This block carries a robot's fixed wheel axle and slides up and down with it. Datum: the axle's centreline midway between two vertical posts; x outward to the wheel, y along the posts' line, z up.

- Axle: 14.98 mm, along x, with a flat facing up 6 mm above its centre. A separate cap, 33 mm long in y, presses on the flat with two M4 screws at y = ±11.5.
- Ball bushes: 15 mm in diameter, upright at y = ±27. Circlips hold them, with 32.8 mm between the grooves.
- Encoder reader: on the outer face, two M3 screws at y = 31, z = ±9.
- Room: bracket legs begin at y = ±40, and the turning hub at x = 17.
- Loads: 160 N up at the tyre, 49 mm outboard, and 5 N m about the axle.
- Twenty a year.

Three bores must agree here, so the block is milled from 6061 aluminium. Both bush bores are reamed in one clamping, so that the bushes run parallel and don't bind on the posts.

The height is 32.8 mm, so the circlips bear directly on the block's faces. A width of 74 mm leaves 3 mm to each bracket leg. The 30 mm thickness grips the axle over two diameters and stops 2 mm short of the hub.

A 35 mm recess is cut from above to 5.5 mm over the axle's centre, which opens the top of the bore. The cap therefore lands on the flat with 0.5 mm left beneath it, and the screws clamp the axle instead of the block. The flat also resists the 5 N m. The bore is reamed before the recess opens it.

The walls between recess and bushes are 2 mm thick.

The model, in FreeCAD:

```python
"""Axle block. Rolls on the posts; the axle's bore breaks into a recess, where the cap bears on its flat."""

import FreeCAD as App
import Part
from FreeCAD import Vector

PITCH = {2: 0.4, 2.5: 0.45, 3: 0.5, 4: 0.7, 5: 0.8, 6: 1}
LEAD_IN = 0.5
BEARING_BORE = 15
AXLE_FLAT = 6  # from the axis
READER_AT = 31
READER_PITCH = 18
READER_THREAD = 5
POST_Y = 27
BLOCK_T, BLOCK_W, BLOCK_H, BLOCK_R = 30, 74, 32.8, 3  # as high as the room between a ball bush's grooves
CAP_PITCH = 23
CAP_ROOM = 35
CAP_GAP = 0.5
CAP_THREAD = 13
BUSH_OD = 15
X = Vector(1, 0, 0)
Z = Vector(0, 0, 1)


def blind(d, depth, at, out):
    """A hole from the point at, where out points out of the material."""
    return Part.makeCylinder(d / 2, depth, at - out * depth, out)


def mouth(d, at, out):
    """The lead-in chamfer of a hole."""
    return Part.makeCone(d / 2, d / 2 + LEAD_IN, LEAD_IN, at - out * LEAD_IN, out)


def drill_depth(d, depth):
    return depth + 4 * PITCH[d]


def tapped(d, depth, at, out):
    """A blind metric thread, with its core hole running on below it."""
    return [blind(d, depth, at, out), blind(d - PITCH[d], drill_depth(d, depth), at, out)]


READER_HOLES = [(READER_AT, -READER_PITCH / 2), (READER_AT, READER_PITCH / 2)]

floor = AXLE_FLAT - CAP_GAP

block = Part.makeBox(BLOCK_T, BLOCK_W, BLOCK_H, Vector(-BLOCK_T / 2, -BLOCK_W / 2, -BLOCK_H / 2))
block = block.makeFillet(BLOCK_R, [e for e in block.Edges if e.BoundBox.XLength > BLOCK_T / 2])

cuts = [
    blind(BEARING_BORE, BLOCK_T, Vector(BLOCK_T / 2, 0, 0), X),
    Part.makeBox(2 * BLOCK_T, CAP_ROOM, BLOCK_H - floor, Vector(-BLOCK_T, -CAP_ROOM / 2, floor)),
]
for y in (-POST_Y, POST_Y):
    cuts.append(Part.makeCylinder(BUSH_OD / 2, 2 * BLOCK_H, Vector(0, y, -BLOCK_H)))
    for out in (Z, -Z):
        cuts.append(mouth(BUSH_OD, Vector(0, y, 0) + out * (BLOCK_H / 2), out))
cuts.append(mouth(BEARING_BORE, Vector(BLOCK_T / 2, 0, 0), X))
for y in (-CAP_PITCH / 2, CAP_PITCH / 2):
    cuts += tapped(4, CAP_THREAD, Vector(0, y, floor), Z)
for y, z in READER_HOLES:
    cuts += tapped(3, READER_THREAD, Vector(BLOCK_T / 2, y, z), X)

for tool in cuts:
    block = block.cut(tool)

result = block.removeSplitter()
Part.show(result)
```
